To set the switching point of a gripper jaw, a fitter turns this part with a screwdriver from the jaw's outer end, and a small cam with an M4 thread 6 mm long moves along it. Depths count from that end: the bore is 6.8 mm wide to 9 mm, then 4.1 mm through a wall to 13 mm, and opens into a channel that ends at 56 mm, in which the cam travels between 15.7 and 53.3 mm. A hollow M8 clamp screw, 4 mm long with a 4 mm hexagon right through, fills the bore from 1 to 5 mm deep and must lock the setting against vibration. In use the load is only the cam's friction, but the clamp screw is tightened to 3 N m. 300 are made yearly.

The cam's friction is slight. The clamp screw presses harder, with about 3 N m / (0.2 × 8 mm) = 1.9 kN, but on the 17 mm² of the collar's face that hexagon and slot leave it, that is only about 110 MPa, and drawn 11SMnPb30 yields at around 400 MPa. So the material is chosen for clean threading: 11SMnPb30, turned and blackened.

A collar 6.5 mm across and 4 mm long sits on the bore's shoulder at 9 mm depth. Its outer face is then at 5 mm, exactly where the hollow screw presses, so tightening that screw clamps the collar all round. A slot 1.2 mm wide and 1.5 mm deep in the collar is reached through the screw's hexagon.

The shank is 46.5 mm long and ends 0.5 mm short of the channel's end. Its M4 thread moves the cam 0.7 mm a turn and stops 4.5 mm from the collar, so the wall's hole runs on a plain neck. The last 3 mm is reduced to 3 mm diameter, which leads into the cam's thread.

At nearly twelve diameters long the shank would bend away from the threading tool, so its end has a small centre for support.

CAD program (build123d, mm):

```python
"""Cam spindle. z = 0 is the collar's seat, 9 mm deep in the jaw, and z rises towards the jaw's outer end."""

from math import radians, tan
from build123d import *

EDGE = 0.5
SPINDLE_D = 4
SPINDLE_L = 46.5
COLLAR_D = 6.5
COLLAR_H = 4
DRIVER_W = 1.2
DRIVER_DEPTH = 1.5
CENTRE_DEPTH = 1.2
TIP_D, TIP_L = 3, 3
ON_BASE = (Align.CENTER, Align.CENTER, Align.MIN)
HANGING = (Align.CENTER, Align.CENTER, Align.MAX)
CUT = Mode.SUBTRACT

r, collar = SPINDLE_D / 2, COLLAR_D / 2
with BuildPart() as spindle:
    with BuildSketch(Plane.XZ):
        Polygon((0, -SPINDLE_L), (TIP_D / 2, -SPINDLE_L), (TIP_D / 2, TIP_L - SPINDLE_L), (r, TIP_L + EDGE - SPINDLE_L), (r, 0), (collar, 0), (collar, COLLAR_H),
                (0, COLLAR_H), align=None)
    revolve(axis=Axis.Z)
    with Locations((0, 0, -SPINDLE_L)):
        Cone(CENTRE_DEPTH * tan(radians(30)), 0, CENTRE_DEPTH, align=ON_BASE, mode=CUT)
    with Locations((0, 0, COLLAR_H)):
        Box(COLLAR_D, DRIVER_W, DRIVER_DEPTH, align=HANGING, mode=CUT)

result = spindle.part
```
